In a vacuum oven's door the sealing glass floats on four rods. Distances run from the door's inner face toward the chamber.

- Door: a welded M5 stud, 12 mm long, with a flange 6.5 mm across and 1 mm high at its foot.
- A guard frame of 1 mm sheet, with an 11 mm hole round the rod, must be held down with its upper face at 7 mm.
- Spring: 14 mm outside, 10.8 mm inside. It needs a seat 24.5 mm below the glass's carrier and pushes with 48 N.
- Carrier: 3 mm thick in all, with an 8.5 mm hole at two of the rods and a slot 8.5 mm wide and 10.5 mm long at the other two. Its near face lies at 35.5 mm with the door latched. It must slide 3 mm toward the door and 4 mm away, and stop at both ends.
- The glass's weight puts up to 40 N sideways on a rod.
- Room above the frame: 11 mm radius; the cabinet begins at 60.5 mm.
- The glass must be removable.
- 4,000 a year.

Every job here is a position along one axis, so one turned rod with steps does them all.

A hexagon from 7 to 11 mm clamps the guard frame with its lower face and seats the spring on its upper one. The rod is 10 mm thick up to 32.5 mm, where its shoulder stops the carrier's hole or slot, both 8.5 mm wide. An 8 mm guide follows up to 42.5 mm, which is the carrier's 3 mm plus 7 mm of travel. There it steps down to an M6 tip, 11 mm long. A washer and lock nut tighten against that step, so the glass stays free however tight the nut is.

The foot is tapped M5 and recessed 7 mm wide over the stud's flange, so it stands flat on the door. With the door open the springs push the carrier out to the washer, and its middle lies at 41 mm. At the recess, the rod's weakest section, the glass's weight then gives 40 × 41 / 75 = 22 MPa.

Hexagon bar of stainless 304, 17 mm across flats, brings the spanner flats with it. The guide needs no coating that sliding could wear off.

The part in CadQuery (millimetres):

```python
"""Glass rod. Screws onto a stud of the door, holds the guard frame under its hexagon, and guides spring and carrier."""

import math

import cadquery as cq

TAP_DRILL = {3: 2.5, 4: 3.3, 5: 4.2, 6: 5, 10: 8.5}
SKIN_T = 1
COLUMN_D = 62
FRONT_Y = -COLUMN_D
DOOR_T = 1.5
GUARD_T = 4
GUARD_SEAL_T = 3
GUARD_SEAL_SQUEEZE = 1
GUARD_FRAME_D = GUARD_SEAL_T - GUARD_SEAL_SQUEEZE + GUARD_T + SKIN_T
GLASS_Y = -25
GLASS_GIVE, GLASS_FLOAT = 3, 4  # into the door, and out to the rods' nuts: 15 mbar of gas lifts it off the lip, vacuum draws it out by 3
CARRIER_T = 1.5
ROD_D = 10
ROD_GUIDE = 8
ROD_FOOT = 4
ROD_HEX, ROD_THREAD, ROD_TIP = 17, 6, 11
DOOR_STUD, ROD_TAPPED, ROD_RECESS = (5, 12), 13, (7, 2)  # a rod's foot is recessed for its stud's flange
DOOR_INSIDE_Y = FRONT_Y + DOOR_T
ROD_NUT_Y = GLASS_Y + 2 * CARRIER_T + GLASS_FLOAT
TAP_ROOM = 2.5


def turned(*profile):
    """The solid of revolution about z of an outline of (radius, z) points."""
    return cq.Workplane("XZ").polyline(profile).close().revolve(360, (0, 0, 0), (0, 1, 0))


def hexagon(flats, z0, z1):
    """Hexagon bar with its flats toward y and its corners turned off at both ends."""
    r, edge = flats / 2, min(0.06 * flats, (z1 - z0) / 4)
    bar = cq.Workplane("XY").workplane(offset=z0).polygon(6, flats / math.cos(math.pi / 6)).extrude(z1 - z0)
    return bar.intersect(
        turned((0, z0), (0.97 * r, z0), (1.18 * r, z0 + edge), (1.18 * r, z1 - edge), (0.97 * r, z1), (0, z1))
    )


def drilled(d, depth):
    """What a twist drill takes from above z = 0."""
    return turned((0, 0), (d / 2, 0), (d / 2, depth), (0, depth + 0.3 * d))


shoulder, stop, screw = GLASS_Y - GLASS_GIVE - DOOR_INSIDE_Y, ROD_NUT_Y - DOOR_INSIDE_Y, ROD_THREAD / 2
rod = (
    turned(
        (0, 0), (ROD_D / 2, 0), (ROD_D / 2, shoulder), (ROD_GUIDE / 2, shoulder), (ROD_GUIDE / 2, stop),
        (screw, stop), (screw, stop + ROD_TIP - 0.6), (screw - 0.6, stop + ROD_TIP), (0, stop + ROD_TIP),
    )
    .union(hexagon(ROD_HEX, GUARD_FRAME_D, GUARD_FRAME_D + ROD_FOOT))
    .cut(drilled(TAP_DRILL[DOOR_STUD[0]], ROD_TAPPED + TAP_ROOM))
    .cut(cq.Workplane("XY").circle(DOOR_STUD[0] / 2).extrude(ROD_TAPPED))
    .cut(cq.Workplane("XY").circle(ROD_RECESS[0] / 2).extrude(ROD_RECESS[1]))
)

result = rod
```
